- Task: one of four raised faces on which an industrial robot stands, on a 25 mm steel carriage plate.
- Datum: the robot's first axis, on the plate's top.
- This corner's share of the robot's base: M16 bolts at (308, 218) and (218, 308), with contact over about 200 x 200 centred on (218, 218). The other corners follow by quarter turns.
- The bolts screw into the plate below.
- Locating sleeves of 22 diameter, needing a seat at least 6 deep, stand round two diagonally opposite bolts, those at (308, 218) and (-308, -218). Robots may be turned by 90 degrees.
- The plate's top steps down at x = ±345.
- All four faces must lie in one plane after welding work on the carriage.
- Load: 1,000 kg, up to 500 mm off the axis.
- Dry hall; 800 a year.

Grinding four small faces into one plane is far less work than grinding the whole carriage, so each corner gets its own raised pad. It is a laser-cut square of 220 in S235, welded to the plate. It covers the robot's contact with 10 mm to spare all round, and ends 17 mm before the step.

The stock is 8 mm. After welding, all four are ground together to 7.6, which still leaves the sleeve its depth. But 0.4 mm is too little to be sure of removing the distortion: a welded plate of this size can well be 1 mm out of flat over the pads' 656 mm, and the lowest face would then stay partly unground. Before pads are made, the stock must be changed to 10 mm, which leaves 2.4 to grind; the finished size stays 7.6. The ground face stays bare, since paint would spoil the plane.

One bolt passes through a hole of 22, reamed for the sleeve, 90 mm from the pad's centre. The other hole is tapped M16 in line with the plate. Four identical pads, each turned by 90 degrees, put a sleeve seat at every corner. Two opposite seats are thus always there, whichever way the robot faces.

Holes are reamed and tapped after welding, from one jig, so pad and plate agree.

The model, in build123d:

```python
"""Robot pad. One of its bolts stands in the seat of a locating sleeve; the robot takes two opposite seats, whichever way it faces.
The origin is the pad's centre, on its underside; it lies at (218, 218) from the robot's first axis, on the plate's top."""

from collections import defaultdict, namedtuple
from build123d import *

PAD = 220
PAD_T = 7.6
PAD_HOLE = 90
PAD_R = 5
SLEEVE_D = 22  # H7, for the robot's locating sleeves; the drill's cone in the plate below is left out
COARSE = {4: 0.7, 5: 0.8, 6: 1, 8: 1.25, 10: 1.5, 12: 1.75, 16: 2}
DOWN = (0, 0, -1)
RIGHT = (1, 0, 0)
FAR = (0, 1, 0)
ON_BASE = (Align.CENTER, Align.CENTER, Align.MIN)
Bore = namedtuple("Bore", "at along d depth kind pitch", defaults=("clear", None))


def facing(at, way):
    """A place whose z axis points that way."""
    return Location(Plane(at, x_dir=FAR if way[0] else RIGHT, z_dir=way))


def drill(bores):
    """Cuts the bores from the part that is being built."""
    alike = defaultdict(list)
    for bore in bores:
        alike[bore.d, bore.depth, bore.kind].append(facing(bore.at, bore.along))
    for (d, depth, kind), places in alike.items():
        with Locations(*places):
            Cylinder(d / 2, depth, align=ON_BASE, mode=Mode.SUBTRACT)
            if kind == "blind":
                Cylinder((d - COARSE[d]) / 2, depth + 3 * COARSE[d], align=ON_BASE, mode=Mode.SUBTRACT)


PAD_HOLES = [(PAD_HOLE, 0), (0, PAD_HOLE)]
PAD_BORES = [Bore((*PAD_HOLES[0], PAD_T), DOWN, SLEEVE_D, PAD_T, "reamed"), Bore((*PAD_HOLES[1], PAD_T), DOWN, 16, PAD_T, "tapped")]
bores = PAD_BORES

with BuildPart() as pad:
    with BuildSketch():
        RectangleRounded(PAD, PAD, PAD_R)
    extrude(amount=PAD_T)
    drill(bores)

result = pad.part
```
